Loose M3 screws, up to 8 long, heap up in the mouth of this part. Turning, it lifts them and drops them onto fixed guides in its middle. It also works a brush.

Depths are from the mouth's plane, radii from the axis.
- A fixed sheet with a 72 mm hole stands 0.5 before the mouth.
- Fixed guides fill radius 22 from the mouth to depth 24.
- It turns on a fixed pin, 7.92 across, between the pin's 13 mm head (rear face at 28.9) and a wall at 40.8.
- Drive: pinion of 18 teeth, module 1, 20 degrees, 54 from the axis, at depths 0 to 6; 60 rpm, at most 0.6 N m. It turns this part anticlockwise, seen from the mouth.
- The brush's rocker pivots 56 above the axis. Its 26 mm arm ends in a nose of radius 4, at depths 33.5 to 39.5, and should swing about 20 degrees four times a turn.
- Free radius: 48.
- 600 a year, run dry.

Cup, gear and cam turn together, so I make them one piece. Acetal runs dry on the pin without a bush, and at 600 a year it can be turned, hobbed and milled from bar.

A centre distance of 54 with 18 teeth leaves 90 teeth here, so the drum makes 12 rpm. At 0.6 N m the tooth force is 0.6 / 0.009 = 67 N, or 67 / (6 × 0.44) = 25 MPa in the tooth.

The cup has a 4 mm wall and a bore of radius 39. Six scoops, 2.5 thick, carry the screws up; each ends in an 8 mm lip bent by 58 degrees, which holds them until near the top. The lips stay 3 mm clear of the guides. The scoops begin 7 behind the mouth, more than a screw head's 5.6, so they can't shear a screw against the sheet.

Behind the floor sits the cam, a 64 mm square with corners of radius 10. It lifts the nose from 32 to 41 four times a turn.

The model, in build123d:

```python
"""Drum."""

import math
from functools import cache
from build123d import *

UP = (0, 0, 1)
CUT = Mode.SUBTRACT
ON_FLOOR = (Align.CENTER, Align.CENTER, Align.MIN)
FEEDER_L = 166
SKIN = 1.2
WALL_T = 6
REAR_WALL_Y = FEEDER_L - SKIN - WALL_T
DRUM_Y = 118
DRUM_L = 33
DRUM_TEETH = 90
MODULE = 1
GEAR_W = 6
BACKLASH = 0.1
DRUM_HUB = REAR_WALL_Y - DRUM_Y - 0.1
DRUM_R = 43
DRUM_BORE_R = 39
SCOOPS, SCOOP_T, SCOOP_KNEE_R, SCOOP_LIP, SCOOP_RAKE, SCOOP_BACK = 6, 2.5, 30, 8, 58, 7
CAM_S, CAM_R, CAM_T = 64, 10, 6  # a square with round corners: four sweeps of the brush in a turn of the drum


def facing(point, way, x=None):
    """A place whose z axis points along way."""
    return Plane(point, x_dir=x, z_dir=way).location


def rod(d, start, way, length, mode=Mode.ADD):
    """A cylinder from start along way."""
    with Locations(facing(start, way)):
        Cylinder(d / 2, length, align=ON_FLOOR, mode=mode)


def outline(points, mode=Mode.ADD):
    """A polygon through points, whichever way they run."""
    points = list(points)
    area = sum(a[0] * b[1] - b[0] * a[1] for a, b in zip(points, points[1:] + points[:1]))
    Polygon(*(points if area > 0 else points[::-1]), align=None, mode=mode)


def folded(line, t, radii=None):
    """The section of a bent sheet round its middle line, with the inside radii of its bends."""
    radii = radii or [t] * (len(line) - 2)
    with BuildSketch() as section:
        with BuildLine():
            FilletPolyline(*line, radius=[r + t / 2 for r in radii])
        trace(line_width=t)
    return section.sketch


def gear_face(teeth):
    """An involute spur gear of 20 degrees, with a tooth on x."""
    pitch_r = MODULE * teeth / 2
    base, root, tip = pitch_r * math.cos(math.radians(20)), pitch_r - 1.25 * MODULE, pitch_r + MODULE
    involute = lambda r: math.tan(a := math.acos(min(base / r, 1))) - a
    half = lambda r: (math.pi * MODULE / 2 - BACKLASH) / (2 * pitch_r) + involute(pitch_r) - involute(r)
    radii = [root, *([base] if base > root else []), pitch_r - 0.3 * MODULE, pitch_r + 0.35 * MODULE, tip]
    flanks = [(r, -half(r)) for r in radii] + [(r, half(r)) for r in radii[::-1]]
    return [(r * math.cos(a + 2 * math.pi * k / teeth), r * math.sin(a + 2 * math.pi * k / teeth)) for k in range(teeth) for r, a in flanks]


@cache
def make_drum():
    """A cup with a ring gear and the brush's cam. Its hooked scoops carry screws to the top and tip them onto the fixed guides;
    they begin a head's width behind the mouth, so that they shear nothing against the fixed sheet."""
    tip = SCOOP_KNEE_R - SCOOP_LIP * math.cos(math.radians(SCOOP_RAKE)), -SCOOP_LIP * math.sin(math.radians(SCOOP_RAKE))
    with BuildSketch() as scoop:
        add(folded(((DRUM_R, 0), (SCOOP_KNEE_R, 0), tip), SCOOP_T, [3.2]))
        with Locations(tip):
            Circle(SCOOP_T / 2)
    with BuildPart() as drum:
        with BuildSketch():
            outline(gear_face(DRUM_TEETH))
        extrude(amount=GEAR_W)
        Cylinder(DRUM_R, DRUM_L, align=ON_FLOOR)
        with BuildSketch(Plane.XY.offset(DRUM_L)):
            RectangleRounded(CAM_S, CAM_S, CAM_R)
        extrude(amount=CAM_T)
        Cylinder(10, DRUM_HUB, align=ON_FLOOR)
        with BuildSketch() as room:
            Circle(DRUM_BORE_R)
            with PolarLocations(0, SCOOPS):
                add(scoop.sketch, mode=CUT)
            fillet([v for v in room.vertices() if math.hypot(v.X, v.Y) > DRUM_BORE_R - 0.1], 3.2)
        extrude(amount=DRUM_L - 4, mode=CUT)
        rod(2 * DRUM_BORE_R, (0, 0, 0), UP, SCOOP_BACK, CUT)
        rod(8, (0, 0, 0), UP, DRUM_HUB, CUT)
    return drum.part


result = make_drum()
```
